The switch's blades sit on a cast-resin shaft with a glass-fibre core. I need the end piece through which that shaft is driven and carried. Distances are from the shaft's end face, outward positive.

- Inward: the resin is 80 mm in diameter. The core, 36 mm square with 4 mm corner radii, ends at −10 mm. Torque must go into the core and not through the resin.
- 0.5 to 9.9 mm: a bronze bush, 45 mm bore, its 57 mm flange facing the shaft.
- 11.5 to 27.4 mm: the drive disc, with a 33.08 mm square hole.
- 27.7 to 58.4 mm: a lever's hub, 20 mm bore. It turns freely and must be kept on.

The spring torque peaks at 66 N m. As the disc is stopped I estimate 720 N m, still to be tested. The spring also pushes sideways on the lever with up to 1.5 kN, at 54 mm. The shaft turns 60°. Make it for 3,000 a year, −40 to +40 °C.

One turned piece of S355 carries the core, the bearing, the disc and the lever on a common axis.

The inner end is 60.3 mm in diameter and 50 mm long, and the resin is cast round it. A 36.3 mm square socket, broached 40 mm deep, takes the core with 0.15 mm of glue on each side, so the flats pass the torque and the resin only covers the joint. A 37 mm pilot bore runs 5 mm deeper, to leave room for the broach's chips.

Outside, a 44.86 mm journal runs in the bush. A 33 mm square follows, and the shoulder behind it seats the disc at 11.5 mm. At 720 N m the square sees 4.8 × 720,000 / 33³ = 96 MPa in shear.

The end is a 19.92 mm pivot for the lever's hub, with a circlip groove at 58.5 mm. At its root the spring's push gives 1,500 × 26 / 776 = 50 MPa in bending. The stub is zinc plated.

The part in OpenSCAD (millimetres):

```openscad
// Drive stub.

$fn = 96;
eps = 0.01;

RUN = 0.08;   // play of the pivot in the lever's hub
SLIP = 0.15;  // glue on each side of the core
CIRCLIP_GROOVE = 19;  // Circlip 20
CORE_W = 36;
CIRCLIP_END = 4;
TOGGLE_BORE = 20;
DRIVE_JOURNAL = 45;
BUSH_PLAY = 0.14;
STUB_D = 60.325;
STUB_IN = 50;
STUB_EDGE = 2;
STUB_SOCKET = [CORE_W + 2 * SLIP, 40];  // size, depth
STUB_SOCKET_R = 3.5;
STUB_PILOT = [37, 45];  // diameter, depth; leaves room for the broach's chips
STUB_SQUARE = 33;
STUB_SQUARE_Z = [11.5, 27.6];
STUB_L = 62.5;
CHAMFER = 0.5;

pivot = TOGGLE_BORE - RUN;
groove = STUB_L - CIRCLIP_END;

// The end of a stub that is cast into the rotor.
module stub_shank() {
    r = STUB_D / 2;
    rotate_extrude()
        polygon([
            [0, 0],
            [0, -STUB_IN],
            [r - STUB_EDGE, -STUB_IN],
            [r, STUB_EDGE - STUB_IN],
            [r, 0]
        ]);
}

// The square socket in which the core is bonded, so that no torque passes through the resin.
module stub_socket() {
    translate([0, 0, -STUB_IN - eps]) {
        cylinder(d = STUB_PILOT[0], h = STUB_PILOT[1] + eps);
        linear_extrude(STUB_SOCKET[1] + eps)
            offset(r = STUB_SOCKET_R)
                square(STUB_SOCKET[0] - 2 * STUB_SOCKET_R, center = true);
    }
}

// The journal and the pivot, with their outer corners broken.
module shaft() {
    journal_r = (DRIVE_JOURNAL - BUSH_PLAY) / 2;
    pivot_r = pivot / 2;
    groove_r = CIRCLIP_GROOVE / 2;
    shoulder = STUB_SQUARE_Z[1];
    rotate_extrude()
        polygon([
            [0, -1],
            [journal_r, -1],
            [journal_r, shoulder - CHAMFER],
            [journal_r - CHAMFER, shoulder],
            [pivot_r, shoulder],
            // groove for DIN 471
            [pivot_r, groove],
            [groove_r, groove],
            [groove_r, groove + 1.3],
            [pivot_r, groove + 1.3],
            [pivot_r, STUB_L - CHAMFER],
            [pivot_r - CHAMFER, STUB_L],
            [0, STUB_L]
        ]);
}

// square for the drive disc
module drive_square() {
    translate([0, 0, STUB_SQUARE_Z[0]])
        linear_extrude(STUB_SQUARE_Z[1] - STUB_SQUARE_Z[0] + eps)
            difference() {
                circle(d = 2 * STUB_D);
                square(STUB_SQUARE, center = true);
            }
}

difference() {
    union() {
        stub_shank();
        shaft();
    }
    stub_socket();
    drive_square();
}
```
